When a contact of this transfer switch opens, an arc of up to 630 A stands on its fixed tip. It has to move sideways into a stack of steel splitter plates near the pole's middle. This part gives the arc's foot a path there.
- It lies on the flat front of a copper bridge, 12 mm wide, that carries a fixed tip at each end. The tips stand 1.5 mm high, and their inner edges are 15 mm above and below the middle.
- Current enters the bridge at its middle and flows outward to the tip in use. Its magnetic field pushes the arc outward too, away from the plates.
- Two insulating cheeks stand 8.8 mm apart over the bridge, and a wall crosses the middle 1.2 mm in front of it.
- The moving tips must never land on this part.
- 2,000 switching operations under load.
- Quantity: 40,000 a year.

The bridge's own field drives the arc the wrong way, so this strip has to be magnetic. Steel on the bridge's face screens that field from the arc. It also melts at a much higher temperature than copper, which matters where the arc's foot runs.

It is a plain rectangle, blanked from 1 mm strip, tumbled and nickel plated, then brazed to the bridge.

At 29.6 mm long it ends 0.2 mm from each tip, so the foot has almost no gap to cross from either source. One piece serves both.

The 1 mm thickness keeps it 0.5 mm below the tips' faces, where the moving tips cannot land on it, and 0.2 mm behind the insulating wall. The 8 mm width leaves 0.4 mm to each cheek. Corners have a 1 mm radius.

The model, in FreeCAD:

```python
"""Arc runner. Steel on the bridge's face screens its field, and leads the arc's root from either tip to the plates.
The front is toward -y, and y = 0 is the switch's mounting panel, 74.5 behind the bridge's face; z = 0 is the pole's middle."""

import FreeCAD as App
import Part
from FreeCAD import Vector

SHAFT_W = 37
BAR_THICK = 2
CONTACT_Y = -73.5
FIXED_TIP_AT = -18
FIXED_TIP = (7, 8)
RUNNER, RUNNER_HALF, RUNNER_W = 1, 4, SHAFT_W + FIXED_TIP_AT - FIXED_TIP[1] / 2 - 0.2

face = CONTACT_Y - BAR_THICK / 2
runner = Part.makeBox(2 * RUNNER_HALF, RUNNER, 2 * RUNNER_W, Vector(-RUNNER_HALF, face - RUNNER, -RUNNER_W))
corners = [e for e in runner.Edges if e.BoundBox.YLength > RUNNER / 2]

result = runner.makeFillet(1, corners)
Part.show(result)
```
